35 leads, the two thickest of them pairs, rise through the lid of a sweeping robot's electronics box. Close the lid's two windows round them against dust.

- Lid top: flat, 405 × 169. Windows 188 × 162, centred at x ±100.
- Leads at (x, y) from the lid's centre, mm:
  - Ø3: x 115, y ±9, ±45, ±63; x 185, y ±9, ±27, ±45, ±63; (56, 43), (88, 29), (−80, −48); y −70, x ±28, ±48, ±68
  - Ø4: (−20, 75), (14, 42), (74, −42)
  - Ø5: (−17, 11), (42, 11), (67, 11)
  - Ø6: (17, 11), (46, 74)
  - Ø7: (−182, 56), (−182, 20)
  - Ø8.5: (66, 67), a pair of Ø3.5 leads, 5 between centres along y
  - Ø12.7: (−68, 71), a pair of Ø5.5 leads, 7.2 between centres along x
- Leads come with plugs fitted. Plug girth: 44 up to Ø4, 56 up to Ø6, 68 above.
- It must lift off for service.

The plugs are much bigger than their leads, so 35 separate grommets would each have to be split and fitted. One soft sheet does it: NBR, 1.5 mm thick, die-cut in a single stroke, holes and slits together.

It measures 404 × 168 and laps the windows by 3 mm along the sides and 8 at the ends, where tape holds it to the lid and lets it peel off.

Each single lead has a hole of its own size, with a slit running from it. Hole and slit together are half as long as the plug is round: 22, 28 or 34 mm. The opening can then spread round the plug, and it springs shut behind it, for the slit is a plain knife cut with no width.

Slits 0.8 wide, 700 mm in all, would leave about 560 mm² open to dust, and holes 0.5 larger than the single leads another 100. The program draws the cuts 0.02 wide only so that they show; the die has a single knife for each.

Each pair has two holes, of Ø3.5 or Ø5.5, in line on one 34 mm cut. One round hole for each pair, Ø9 and Ø13, would leave 130 mm² open beside the leads.

Near the middle the slits run from front and rear toward the sheet's long centre line. Only the thicker pair's runs along x, in line with its leads, toward the middle. At the two ends they run sideways, into the free room about x ±150. From the row at y −70, a 22 mm slit running outward would cut through the rim at y −84.

CAD program (build123d, mm):

```python
"""Cable seal."""

from math import atan2, cos, degrees, hypot, radians, sin
from build123d import *

SIDES = (1, -1)  # left, right
X, Y, Z = Vector(1, 0, 0), Vector(0, 1, 0), Vector(0, 0, 1)
WHEEL_D = 170
AXLE_Y = 130
AXLE_Z = WHEEL_D / 2
BRUSH_D, BRUSH_X, BRUSH_Y, BRUSH_TILT = 376, 172, -256, 12
BRUSH_Z = BRUSH_D / 2 * sin(radians(BRUSH_TILT))
ROLLER_D, ROLLER_Y = 180, 30
ROLLER = (ROLLER_Y, ROLLER_D / 2)
WALL = 3
DECK_Z = 457
CONSOLE_SLOPE = 4.5
DECK_END = 30
SILL_X, SILL_Z, LEAN = 286, 150, 0.09  # the flank: half width, at this height, and its slope
FLANK = Plane((SILL_X, 0, SILL_Z), x_dir=Y, z_dir=(1, 0, LEAN))
LENS_Z, WINDOW_Z, BROW_Z, HEADLIGHT_Z = 384, 328, 427, 252
RANGER_X, RANGER_Z = 186, 207
HEADLIGHT_Y = -366
LIDAR_Y, STATUS_Y, TOP_CAMERA_Y = -63, -128, -226
CONSOLE = Plane((0, DECK_END, DECK_Z), x_dir=X, z_dir=Z.rotate(Axis.X, -CONSOLE_SLOPE))
STOP_AT = (-188, 94)
BUTTON_AT = (-188, 142)
LAMP_Y = -204
POWER_AT = (-43, 295)
POD_WINDOW = Plane((280, 82, 359), x_dir=(9, 71, -94), z_dir=Vector(9, 71, -94).cross(Vector(32, 70, -46)))
PLATE_X, PLATE_T = 207, 4
PLATE_OUT = PLATE_X + PLATE_T
CAMERA_PLATE_Y = -316
BRIDGE_TOP = 427


def flank(y, z):
    """A point of the flat, leaning side."""
    return SILL_X - LEAN * (z - SILL_Z), y, z


BUMPER_LEAD = (135, 131)


def polar(r, angle, about=(0, 0)):
    return about[0] + r * cos(radians(angle)), about[1] + r * sin(radians(angle))


def slot(a, b, width):
    with BuildSketch() as sketch:
        with Locations(((a[0] + b[0]) / 2, (a[1] + b[1]) / 2)):
            SlotCenterToCenter(hypot(b[0] - a[0], b[1] - a[1]), width, rotation=degrees(atan2(b[1] - a[1], b[0] - a[0])))
    return sketch.sketch


def discs(d, places=((0, 0),)):
    with BuildSketch() as sketch:
        with Locations(*places):
            Circle(d / 2)
    return sketch.sketch


BRUSHES = Plane((0, BRUSH_Y, BRUSH_Z), x_dir=X, z_dir=Z.rotate(Axis.X, BRUSH_TILT))  # the plane of the bristles' tips
FLOOR_H = 100
MODULE, CARRIER_TEETH, PINION_TEETH, PINION_ANGLE = 2, 50, 20, 135
GEAR_CENTRES = MODULE * (CARRIER_TEETH + PINION_TEETH) / 2
ARM_X = 213
BELT_CENTRES = 163.25
BELT_ANGLE = 136
MOTOR = polar(BELT_CENTRES, BELT_ANGLE, ROLLER)
ANCHOR = (-35, 268)
ACTUATOR_X = 235
AXLE_FLATS = 13
LEAD_GROOVE_D = 12
SHEET_T = 2
TRAY_Z = 252
BATTERY_L = 170
BATTERY_Y = 17
FILTER_Y = 235
CHAMBER_TOP = 361
FAN_AT = (72, -20)
BOX_Y = -188
BOX_Z = 275
BOARD_Z, BOARD_T = BOX_Z + 8, 1.6
CONTROL_AT = (0, -42)
POWER_BOARD_AT = (0, 43)
POWER_SIZE = (200, 80)
DRIVER_AT, COMPUTER_AT = (-150, 0), (150, 0)
HEAT_SINK_H = 30
HEAT_SINK_Y = 31
COOLER_W = 60
BRIDGE_Z = BRIDGE_TOP - SHEET_T
LAMP_BOARD_Z = 409
SPEAKER_AT, BIN_SWITCH_AT, BIN_SWITCH_T = (110, 318), (140, 280), 20
MAGNET_AT = (PLATE_OUT + BIN_SWITCH_T / 2, BIN_SWITCH_AT[1])
RANGER_TILT, RANGER_BEND = 30, 13
RANGER_Y = CAMERA_PLATE_Y - SHEET_T * (2 - cos(radians(RANGER_TILT))) - RANGER_BEND * sin(radians(RANGER_TILT))
RANGERS = [Plane((s * RANGER_X, RANGER_Y, RANGER_Z + 20), x_dir=X, z_dir=-Y.rotate(Axis.X, RANGER_TILT)) for s in SIDES]
K_FACTOR = 0.38
EDGE_BREAK = 0.3  # on the frame's plates that a hand meets from below, or through the bin's bay


def allowance(t, angle=90):
    """The length of a bend in the flat; the inside radius is one thickness."""
    return radians(abs(angle)) * t * (1 + K_FACTOR)


def folded(flat, t, bends=(), taps=None, broken=False):
    with BuildPart() as part:
        extrude(flat, t)
        if broken:  # the outline and the windows, on both faces
            chamfer([e for face in part.faces().filter_by(Plane.XY) for e in face.edges() if not e.is_closed], EDGE_BREAK)
        for d, places in (taps or {}).items():
            extrude(discs(d, places), t, mode=Mode.SUBTRACT)
        for start, way, angle in bends:
            way, length = Vector(way), allowance(t, angle)
            line = Plane(Vector(start), z_dir=way)
            hinge = Axis(Vector(*start, 2 * t if angle > 0 else -t), way.cross(Z))
            flange = split(part.part, line.offset(length), mode=Mode.PRIVATE)
            split(bisect_by=line, keep=Keep.BOTTOM)
            roots = [f for f in part.faces().filter_by(line) if abs(line.to_local_coords(f.center()).Z) < 1e-4]
            revolve(roots, hinge if angle > 0 else -hinge, abs(angle))
            add(flange.translate(-way * length).rotate(hinge, angle))
    return part.part


SEAL_T, SLIT_W = 1.5, 0.02  # the slits are knife cuts with no width, drawn as hairlines


def seal_slit(at, d, step=0, way=None):
    """The places of a lead's hole, or of a pair's two, a step apart; and the end of the slit that runs from the first. Together they are half as long as the plug is round, so that the plug is pushed through."""
    (x, y), width = at, d + step
    length = 22 if width <= 4 else 28 if width <= 6 else 34
    if way is None:
        middle = min((DRIVER_AT, COMPUTER_AT), key=lambda module: abs(module[0] - x))[0]
        way = 90 + 180 * (y > 0) if abs(x) < POWER_SIZE[0] / 2 else 180 * (x > middle)
    holes = [polar(u, way, at) for u in ((-step / 2, step / 2) if step else (0,))]
    return holes, polar(length - width / 2, way, at)


def cable_seal_blank():
    with BuildSketch() as flat:
        RectangleRounded(404, 168, 6)
        for at, d, *pair in LID_ENTRIES:
            holes, end = seal_slit(at, d, *pair)
            add([discs(d, holes), slot(holes[0], end, SLIT_W)], mode=Mode.SUBTRACT)
    return flat.sketch, SEAL_T


GEARMOTOR_L, ROLLER_MOTOR_L = 98, 115
FAN_H = 48
MODULE_H = 30
LAMP_X, LAMP_SOCKET = PLATE_X + 8, (0, 4)
HEAD_BOARD_Z = HEADLIGHT_Z - 7
HEAD_SOCKET = (-107, -6)
POWER_SOCKETS = {"battery": (-68, 28), "driver supply": (-80, -30), "link": (-48, -32), "right brush": (-17, -32), "roller": (17, -32), "left brush": (42, -32), "blower": (67, -32),
                 "power switch": (-20, 32), "stop": (14, -1), "strips": (66, 24), "charging socket": (46, 31), "computer supply": (78, 5), "pilot": (56, 0), "bin": (88, -14)}
CONTROL_SOCKETS = {"link": (-48, 20), "driver bus": (-80, 12), "battery bus": (-80, -6), "computer bus": (80, 22), "lift": (74, 0), "right lamp": (-68, -28), "headlight": (-48, -28),
                   "start": (-28, -28), "bumper": (28, -28), "cooling fan": (48, -28), "left lamp": (68, -28)}
DRIVER_SOCKETS = {"left wheel": (-32, 56), "right wheel": (-32, 20), "driver supply": (34, 44), "driver bus": (34, -30)}
COMPUTER_LEADS = [["speaker", "upright camera", "computer bus", "colour camera", "top camera", "computer supply", "right antenna", "lidar"],
                  ["left ranger", "right ranger", "brow camera", "status", "left camera", "right camera", "left antenna", "screen"]]
COMPUTER_SOCKETS = {name: (x, 18 * k - 63) for x, column in zip((-35, 35), COMPUTER_LEADS) for k, name in enumerate(column)}
PLUG_PROUD = 3
CLIP_H, TRAY_CLIP = 9, (60, -170)
PLUG_Z = BOX_Z + SHEET_T + MODULE_H
GAP_Y = CAMERA_PLATE_Y + SHEET_T + CLIP_H
ANTENNA_X, ANTENNA_Y, MOTOR_LEAD_X, ROLLER_LEAD_X, COOLER_LEAD_X = 130, -60, 95, -12, 72
BATTERY_SOCKET = Plane((POWER_SOCKETS["battery"][0], BATTERY_Y - BATTERY_L / 2 - 6, TRAY_Z + 135), x_dir=X, z_dir=-Y)
BATTERY_BUS_POLES = BATTERY_SOCKET.from_local_coords((-9.5, 0, PLUG_PROUD))
COOLER = Vector(COMPUTER_AT[0], BOX_Y + HEAT_SINK_Y, BOX_Z - HEAT_SINK_H)


def sockets(name):
    homes = [(POWER_BOARD_AT, POWER_SOCKETS, BOARD_Z + BOARD_T), (CONTROL_AT, CONTROL_SOCKETS, BOARD_Z + BOARD_T),
             (DRIVER_AT, DRIVER_SOCKETS, PLUG_Z + PLUG_PROUD), (COMPUTER_AT, COMPUTER_SOCKETS, PLUG_Z + PLUG_PROUD)]
    return [Vector(*at, z) + Vector(table[name]) + Y * BOX_Y for at, table, z in homes if name in table]


def approach(end, way, run):
    return [Vector(end) - Vector(way) * run, Vector(end)]


def mirrored(v, s):
    return Vector(s * v.X, v.Y, v.Z)


def to_nose(x, z, run):
    return approach((x, CAMERA_PLATE_Y, z), -Y, run)


def to_gearmotor(s):
    corner, end = approach(mirrored(BRUSHES.from_local_coords((*polar(GEAR_CENTRES, PINION_ANGLE, (BRUSH_X, 0)), FLOOR_H + PLATE_T + GEARMOTOR_L)), s), -BRUSHES.z_dir, 17)
    return [(s * MOTOR_LEAD_X, GAP_Y, corner.Z), corner, end]


def to_wheel(s):
    return approach((s * (PLATE_OUT + LEAD_GROOVE_D / 2), AXLE_Y, AXLE_Z + AXLE_FLATS / 2), -Z, 115)


def to_pod(s):
    return [mirrored(p, s) for p in approach(POD_WINDOW.offset(-13.5).origin, POD_WINDOW.z_dir, 20)]


def to_flap(s, run):
    return [mirrored(p, s) for p in approach(Vector(flank(*POWER_AT)) - FLANK.z_dir * 28, X, run)]


def to_console(at, depth):
    end = CONSOLE.from_local_coords((*at, -depth))
    return [(end.X, end.Y)], [end]


def after(plan, way):
    return plan + way[0], way[1]


def to_bridge(y):
    return [(0, y)], [(0, y, BRIDGE_Z + SHEET_T)]


def to_lamp(s):
    return 392, [(s * 130, LAMP_Y)], approach((s * LAMP_X, LAMP_Y, LAMP_BOARD_Z + LAMP_SOCKET[1]), X * s, 45)


def to_ranger(plane):
    return approach(plane.origin, plane.z_dir, (GAP_Y - RANGER_Y) / cos(radians(RANGER_TILT)))


ROUTES = {
    "power switch": (4, 352, [(-20, -86), (160, -86), (196, -113), (228, -113), (228, POWER_AT[0])], to_flap(1, 17)),
    "charging socket": (6, 360, [(0, -158), (-150, -150), (-225, -150), (-225, POWER_AT[0])], to_flap(-1, 20)),
    "pilot": (3, 365, [(0, -142), (-220, -142), (-220, POWER_AT[0] + 5.5)], [p + Y * 5.5 for p in to_flap(-1, 25)]),
    "stop": (4, 356, *after([(14, -112), (-44, -94), (-196, -94), (-196, 80)], to_console(STOP_AT, 41.1))),
    "start": (3, 386, *after([(-130, -190), (-130, -100), (-176, -72), (-176, 130)], to_console(BUTTON_AT, 28.6))),
    "left wheel": (7, 370, [(-182, -80), (186, -80), (186, 10), (240, 10), (240, 50)], to_wheel(1)),
    "right wheel": (7, 362, [(-240, -168), (-240, 50)], to_wheel(-1)),
    "left brush": (5, 372, [(MOTOR_LEAD_X, -212), (MOTOR_LEAD_X, GAP_Y)], to_gearmotor(1)),
    "right brush": (5, 355, [(-MOTOR_LEAD_X, -212), (-MOTOR_LEAD_X, GAP_Y)], to_gearmotor(-1)),
    "roller": (6, 358, [(17, -220), (ROLLER_LEAD_X, -250), (ROLLER_LEAD_X, GAP_Y)],
               [(ROLLER_LEAD_X, GAP_Y, BOX_Z - CLIP_H), *[(TRAY_CLIP[0], TRAY_CLIP[1] + y, BOX_Z - CLIP_H) for y in (-25, 25)],
                *approach((ROLLER_MOTOR_L - ARM_X, *MOTOR), -X, 40)], "swing frame"),
    "blower": (5, CHAMBER_TOP + FAN_H / 2, [(95, -150), (95, -100), (176, -100), (176, FILTER_Y + FAN_AT[1])], [(FAN_AT[0] + 66, FILTER_Y + FAN_AT[1], CHAMBER_TOP + FAN_H / 2)]),
    "lift": (4, 378, [(100, -223), (244, -223), (244, -24)], [(244, -24, 315), *approach((ACTUATOR_X, ANCHOR[0] + 26, ANCHOR[1] - 12), -Z, 18)], "actuator"),
    "left lamp": (3, *to_lamp(1)),
    "right lamp": (3, *to_lamp(-1)),
    "headlight": (3, 360, [(HEAD_SOCKET[0], GAP_Y)], approach((HEAD_SOCKET[0], HEADLIGHT_Y + BOARD_T, HEAD_BOARD_Z + HEAD_SOCKET[1]), -Y, GAP_Y - HEADLIGHT_Y - BOARD_T)),
    "bumper": (3, 361, [(BUMPER_LEAD[0], GAP_Y)], [(BUMPER_LEAD[0], y, z) for y, z in ((GAP_Y, 165), (-358, 165), (-358, BUMPER_LEAD[1]), (-393.5, BUMPER_LEAD[1]))]),
    "bin": (3, 356, [(100, -98), (200, -90), (200, 75), (224, 75), (MAGNET_AT[0], BIN_SWITCH_AT[0])], [(MAGNET_AT[0], BIN_SWITCH_AT[0], BIN_SWITCH_AT[1] + 14)]),
    "battery bus": (3, 394, [(BATTERY_BUS_POLES.X, -130)], approach(BATTERY_BUS_POLES, Y, 20)),
    "cooling fan": (3, 356, [(COOLER_LEAD_X, GAP_Y)], [(COOLER_LEAD_X, GAP_Y, COOLER.Z - 12), *approach(COOLER - (COOLER_W / 2, 0, 12), X, COOLER.X - COOLER_W / 2 - COOLER_LEAD_X)]),
    "speaker": (3, 354, [(SPEAKER_AT[0], CAMERA_PLATE_Y + 22)], to_nose(*SPEAKER_AT, 22)),
    "upright camera": (3, 352, [(82, -250), (82, -284), (0, CAMERA_PLATE_Y + 22)], to_nose(0, WINDOW_Z, 22)),
    "colour camera": (3, LENS_Z, [(0, -208)], [(0, CAMERA_PLATE_Y, LENS_Z)]),
    "brow camera": (3, 386, [(140, -275), (0, CAMERA_PLATE_Y + 22)], to_nose(0, BROW_Z, 22)),
    "left ranger": (3, 352, [(RANGER_X, GAP_Y)], to_ranger(RANGERS[0])),
    "right ranger": (3, 366, [(160, -278), (-RANGER_X, -278), (-RANGER_X, GAP_Y)], to_ranger(RANGERS[1])),
    "left camera": (3, 358, [(252, -179), (252, 60), (232, 95)], to_pod(1)),
    "right camera": (3, 376, [(135, -76), (-186, -76), (-186, 80), (-232, 90)], to_pod(-1)),
    "top camera": (3, 394, *to_bridge(TOP_CAMERA_Y)),
    "status": (3, 352, *after([(150, -168), (0, -168)], to_bridge(STATUS_Y))),
    "lidar": (3, 402, *to_bridge(LIDAR_Y)),
    **{f"{hand} antenna": (3, 410, [(s * ANTENNA_X, ANTENNA_Y)], [(s * ANTENNA_X, ANTENNA_Y, DECK_Z - WALL - 1)]) for hand, s in (("left", 1), ("right", -1))},
    "screen": (3, 364, *after([(194, -100), (194, 112)], to_console((100, 90), 14))),
}
LID_PAIRS = {"strips": (3.5, 5, 270), "battery": (5.5, 7.2, 0)}  # each lead's diameter, the step between their centres, and the way of their slit
LID_ENTRIES = [((sockets(name)[0].X, sockets(name)[0].Y - BOX_Y), *leads) for name, leads in {**{name: route[:1] for name, route in ROUTES.items()}, **LID_PAIRS}.items()]

result = folded(*cable_seal_blank())
```
